Each corner of a cargo vehicle's flared tray is cut off at 45° and needs an upright wall there, which meets gateposts from outside and shifting goods from inside; with four to a vehicle, 400 are wanted a year. Measured along the wall from the hull's top corner, the 1.2 mm steel floor of the tray rises from 4 mm below the hull's top to 53 mm above it at 382 mm, where the tray's side begins; a flat cap lies 169 mm above the hull's top, and at the front a headboard's sloping end meets the wall along a line from the hull's corner to a point 57 mm along at cap height.

Everything round this wall is thin steel sheet and gets welded, so I use the same: 1.2 mm S235, laser cut flat and painted with the hull. Equal thickness lets both sides of a seam heat alike. Cap and tray side stiffen its edges, so it needs no bends.

The lower edge follows the tray's floor but runs 4 mm below its upper face. The wall therefore covers the end of the floor sheet, and takes a weld along it. The top edge is level under the cap.

The inner edge leans from the hull's corner to 57 mm along, to meet the headboard. At the rear there is no headboard, but I keep the same slope. As the piece is flat, it can be turned over, and one blank serves all four corners.

CAD program (CadQuery, mm):

```python
"""Cheek, the wall across a cut-off corner of the tray: x runs along it from the hull's corner, z up from the ground, so the hull's top is at z = 430."""

import math
import cadquery as cq


def tan(a):
    return math.tan(math.radians(a))


THIN = 1.2
HULL_W = 720
HULL_TOP = 430
WALL_X = HULL_W / 2
TRAY_W = 1260
RIM_Z = 600
WING_Z = 426
WING_ANGLE = 12
TRAY_X = TRAY_W / 2
CORNER = TRAY_X - WALL_X  # each corner is cut off at 45 degrees
CAP_Z = RIM_Z - THIN
CHEEK_IN = 40


def wing_z(x):
    """The upper face of a tray side's sloping wing."""
    return WING_Z + (x - WALL_X) * tan(WING_ANGLE)


run, lap = CORNER * math.sqrt(2), 4
cheek = (
    cq.Workplane("XZ")
    .polyline([
        (0, WING_Z - lap),
        (run, wing_z(TRAY_X) - lap),
        (run, CAP_Z),
        (CHEEK_IN * math.sqrt(2), CAP_Z),
        (0, HULL_TOP),
    ])
    .close()
    .extrude(THIN / 2, both=True)
)

result = cheek
```
